A driverless truck charges itself at a wall station, whose sprung fingers press on two live plates on the truck's side. Design the plate.

1. It carries 80 A at 24 V, for about ten minutes in every hour.
2. It sits in an insulating pad 14 mm thick, in a pocket 130.8 x 30.8 mm with 6.4 mm corner radii, 3 mm deep.
3. The pad has two 9 mm holes through the pocket's long centre line, 45 mm each side of its middle. The charging cable's M8 lug connects behind the pad at one of them.
4. The fingers slide across the face as the truck docks, so nothing may stand above it. The face must stand at least 3 mm proud of the pad.
5. Dry hall, 10 to 40 °C.
6. 600 a year.

Copper suits both the current and the bare sliding face, so the plate stays uncoated. It is laser cut from 8 mm sheet to 130 x 30 mm with 6 mm corners, which leaves 0.4 mm all round in the pocket. With 3 mm sunk, the face stands 5 mm proud.

With square ends, a finger that slides on as the truck docks would meet a 5 mm step and could catch on it. So each short end has a ramp milled into the face, 10 mm long and 5 mm deep at the tip: it starts 1 mm outside the countersink and comes down level with the pad. Between the ramps, 110 mm of the face stay flat.

Two M8 countersunk screws go through from the front. They hold the plate, and their ends serve as studs for the lug behind. Their heads lie flush, so the fingers slide over them. The countersink is about 4.5 mm deep and leaves 3.5 mm of copper under it; a 4 mm plate couldn't hold the head.

The smallest section on the current's way, through a screw hole, is about 148 mm2. At 80 A that is 0.54 A/mm2, so the plate itself hardly warms.

CAD program (CadQuery, mm):

```python
"""Charge contact."""

import cadquery as cq

CONTACT_SIZE = (130, 30, 8)
CONTACT_STUDS = 90
CONTACT_RAMP = (10, 5)  # at each short end: length, depth at the tip
SIDES = (-1, 1)
CLEAR = {3: 3.4, 4: 4.5, 5: 5.5, 6: 6.6, 8: 9, 10: 11, 12: 13.5, 16: 17.5}  # ISO 273, medium


def countersunk(body, d, spots):
    """Holes down from the top face for ISO 10642 screws."""
    rim = 1.12 * d
    return body.faces(">Z").workplane(origin=(0, 0, 0)).pushPoints(spots).cskHole(CLEAR[d], 2 * rim, 90)


contact = cq.Workplane("XY").box(*CONTACT_SIZE, centered=(True, True, False)).edges("|Z").fillet(6)
contact = countersunk(contact, 8, [(k * CONTACT_STUDS / 2, 0) for k in SIDES])

# The fingers run on over a ramp; its cutter reaches past the face and the end.
(length, depth), end, top = CONTACT_RAMP, CONTACT_SIZE[0] / 2, CONTACT_SIZE[2]
for k in SIDES:
    ramp = [(k * (end - 2 * length), top + depth), (k * (end + length), top - 2 * depth), (k * (end + length), top + depth)]
    contact = contact.cut(cq.Workplane("XZ").polyline(ramp).close().extrude(CONTACT_SIZE[1], both=True))

result = contact
```
